- The structural inside of a robot's door leaf: hinge pins, steering link and lock act on it. UV-C light falls on it.
- Datum: floor under the axle; x right, y rear. The outer skin's inner face is 3 mm inside the body, whose nose is at y = -268.5 near the foot and about -260 at the top.
- Door arm: pin axis at (120, -204), arm ends at z = 323 and 483; flanged bushes 7 mm outside, flange 1 mm, 0.3 mm play at each end.
- Link: axis (45, -200), its nut's 7 mm spigot enters from above down to z = 548.
- Lock: 8 mm bolt rising at (28, -226) through z = 280; a 6 mm magnet at (35.8, -233.8), same height.
- Skin: two sockets for 4 mm pegs stand 5 mm high on its inner face at x = 70, a round one at z = 325 and an upright slot at z = 515.
- Loads: 100 N down at the free edge of the open leaf, 134 mm from the pin; about 440 N sideways on the bolt when someone pulls.
- 3,000 a year.

Ultraviolet light rules out plain ABS, so I mould the panel in ASA. It is a shallow pan with 2.5 mm walls, 16 mm deep behind the body's surface at the free edge and about 17.5 mm toward the outer side, and its front is bonded to the skin, which closes it to a box.

Four lugs, 3.6 mm thick, grow from its back. The two for the arm have their middles 166 mm apart, so the leaning hand puts 100 x 134 / 166 = 81 N on each. The upper one also bears the 100 N itself. Two gussets on each of these lugs carry that into the pan.

The keeper's hole is 9 mm for the 8 mm bolt. A pull bears on it with 440 / (8 x 3.6) = 15 MPa. The magnet sits in the same lug.

All the holes stand across the mould's pull. I drill and ream them afterwards in one jig, which avoids slides and keeps the bushes in line. Two 4 mm pegs on the front locate the skin.

CAD program (CadQuery, mm):

```python
"""Lower right door panel."""

import math
import cadquery as cq

WALL = 3
BOND = 0.1  # adhesive line
DRAFT = 0.75
ROOT_R = 1  # at the foot of the lugs
FLANK = 110  # the flanks are straight this far ahead of and behind the axle
BODY = [(70, 219, 264, 264), (135, 226, 268, 268), (200, 229, 269, 269), (270, 229.5, 268.5, 269), (350, 229.5, 267, 269),
        (440, 229.5, 264.5, 269), (530, 229.5, 261.5, 269), (620, 229.5, 257.5, 269), (710, 229.5, 251.5, 269),
        (790, 228, 244, 269), (860, 223, 235, 268.5), (920, 214, 222, 268), (980, 204, 207, 267)]
LEVELS = (265, 590)
LEAF_PIN = (120, -204)
LINK_PIN = (45, -200)
ARM_Z = 138
ARM_H = 160
END_PLAY = 0.3
LUG_FACE = ARM_H / 2 + END_PLAY + 1  # from the arm's middle, behind a bush's flange
LUG_T = 3.6
LUG_RIM = 5
LUG_SEAT = 7
LINK_TOP = 283
PANEL_DEPTH, PANEL_WALL, PANEL_X, PANEL_TOPS = 16, 2.5, (2.1, 191), (557.5, 897)
SKIN_PEGS, SKIN_PEG_D, SKIN_SOCKET_H = [(70, 60), (70, 250)], 4, 5  # x and z
LOCK_AT, LOCK_TURN = (28, -226), 45  # by the meeting edge, and turned to face the keeper as the four-bar brings it in
LOCK_MAGNET = 11
KEEPER_Z = 15
KEEPER_HOLE = 9
BEHIND = (0, 1, 0)


def tan(degrees):
    return math.tan(math.radians(degrees))


def polar(radius, degrees):
    return radius * math.cos(math.radians(degrees)), radius * math.sin(math.radians(degrees))


def bow(z, half, start, end):
    """Control points of the full curve that closes the body in front and behind."""
    return [cq.Vector(half * u, start + (end - start) * v, z)
            for u, v in ((1, 0), (1, 1.32), (0.33, 0.94), (-0.33, 0.94), (-1, 1.32), (-1, 0))]


def outline(z, half, front, rear, inset=0):
    """The body in plan."""
    nose = bow(z, half - inset, -FLANK, inset - front)
    tail = bow(z, inset - half, FLANK, rear - inset)
    return cq.Wire.assembleEdges([
        cq.Edge.makeBezier(nose),
        cq.Edge.makeLine(nose[-1], tail[0]),
        cq.Edge.makeBezier(tail),
        cq.Edge.makeLine(tail[-1], nose[0]),
    ])


def hull(inset=0):
    return cq.Workplane(obj=cq.Solid.makeLoft([outline(*row, inset) for row in BODY]))


def skin_front(skin, x, z):
    """Where a ray from inside leaves the front of the skin."""
    ray = cq.Edge.makeLine(cq.Vector(x, 0, z), cq.Vector(x, -300, z))
    return min(v.Y for v in ray.intersect(skin.val()).Vertices())


PANEL_FRONT = -275  # the panel's sides lean in by the draft from here


def panel_pan(level, inset):
    """The panel's outside, or the room in it."""
    low, high = LEVELS[level] + 10, PANEL_TOPS[level]
    width, height = PANEL_X[1] - PANEL_X[0] - 2 * inset, high - low - 2 * inset
    length = 130
    lean = 2 * length * tan(DRAFT)
    return (
        cq.Workplane(cq.Plane((sum(PANEL_X) / 2, PANEL_FRONT, (low + high) / 2), (1, 0, 0), BEHIND))
        .rect(width, height)
        .workplane(offset=length)
        .rect(width - lean, height - lean)
        .loft()
        .cut(hull(PANEL_DEPTH - inset))
        .edges("not <Y")
        .fillet(1.5 * PANEL_WALL - inset)
    )


KEEPER_MAGNET = tuple(a + b for a, b in zip(LOCK_AT, polar(LOCK_MAGNET, LOCK_TURN - 90)))


def door_lugs(level):
    """Place, middle height and hole of each lug, and the side on which it has gussets."""
    arm, reach = LEVELS[level] + ARM_Z, LUG_FACE + LUG_T / 2
    return [(LEAF_PIN, arm - reach, LUG_SEAT, -1), (LEAF_PIN, arm + reach, LUG_SEAT, 1), (LINK_PIN, LEVELS[level] + LINK_TOP + LUG_T / 2, LUG_SEAT, 0),
            (LOCK_AT, LEVELS[level] + KEEPER_Z, KEEPER_HOLE, 0)]


def lug_holes(level):
    return [(spot, z, d) for spot, z, d, _ in door_lugs(level)] + [(KEEPER_MAGNET, LEVELS[level] + KEEPER_Z, 6.1)]


def gusset(x, y, z, side):
    """A rib that grows from nothing at y toward the panel."""
    def section(run):
        half, top = 0.8 + run * tan(0.55), z + side * (1 + run * tan(36))
        corners = [(x - half, y - run, z), (x + half, y - run, z), (x + half, y - run, top), (x - half, y - run, top)]
        return cq.Wire.makePolygon([cq.Vector(*c) for c in corners], close=True)
    return cq.Workplane(obj=cq.Solid.makeLoft([section(0), section(70)], True))


def lug(x, y, z, hole):
    flare = 40 if (x, y) == LOCK_AT else 15  # the keeper is pulled on the slant
    r = hole / 2 + LUG_RIM
    start, foot = polar(r, flare), polar(80, flare - 90)
    thick = [(y + run, LUG_T / 2 - (run + 3) * tan(0.55)) for run in (10, -80)]
    wedge = (
        cq.Workplane("YZ")
        .polyline([(u, z + h) for u, h in thick] + [(u, z - h) for u, h in reversed(thick)])
        .close()
        .extrude(200)
    )
    return (
        cq.Workplane("XY", origin=(x, y, z - 5))
        .moveTo(*start)
        .threePointArc(polar(r, (flare + 165) / 2), polar(r, 165))
        .polarLine(80, 165 + 90)
        .lineTo(start[0] + foot[0], start[1] + foot[1])
        .close()
        .extrude(10)
        .intersect(wedge)
    )


def door_panel(level):
    inside = hull(PANEL_DEPTH - PANEL_WALL / 2)
    inner = panel_pan(level, 0).intersect(hull(WALL + BOND)).cut(panel_pan(level, PANEL_WALL))

    for (x, y), z, hole, side in door_lugs(level):
        root = cq.selectors.BoxSelector((x - 12, y - 60, z - 3), (x + 12, y - 22, z + 3))
        inner = inner.union(lug(x, y, z, hole).intersect(inside)).edges(root).fillet(ROOT_R)
        if side:  # gussets bear a hand that leans on the open leaf
            for u in (-6, 6):
                inner = inner.union(gusset(x + u, y + 3, z, side).intersect(inside))
            along_lug = cq.selectors.BoxSelector((x - 8, y - 30, z - 3), (x + 8, y, z + 3))
            along_panel = cq.selectors.BoxSelector((x - 8, y - 45, z + side * 5), (x + 8, y - 30, z + side * 25))
            inner = inner.edges(along_lug + along_panel).fillet(PANEL_WALL / 4)

    # pegs for the sockets inside the skin
    skin = hull(WALL)
    for x, dz in SKIN_PEGS:
        z = LEVELS[level] + dz
        tip = cq.Vector(x, skin_front(skin, x, z) + 1.5, z)
        peg = cq.Solid.makeCone(SKIN_PEG_D / 2, SKIN_PEG_D / 2 + PANEL_DEPTH * tan(1), PANEL_DEPTH, tip, cq.Vector(*BEHIND))
        inner = inner.union(cq.Workplane(obj=peg).cut(inside))

    for spot, z, d in lug_holes(level):
        inner = inner.cut(cq.Workplane("XY", origin=(*spot, z - 3)).circle(d / 2).extrude(6))
    return inner


result = door_panel(0)
```
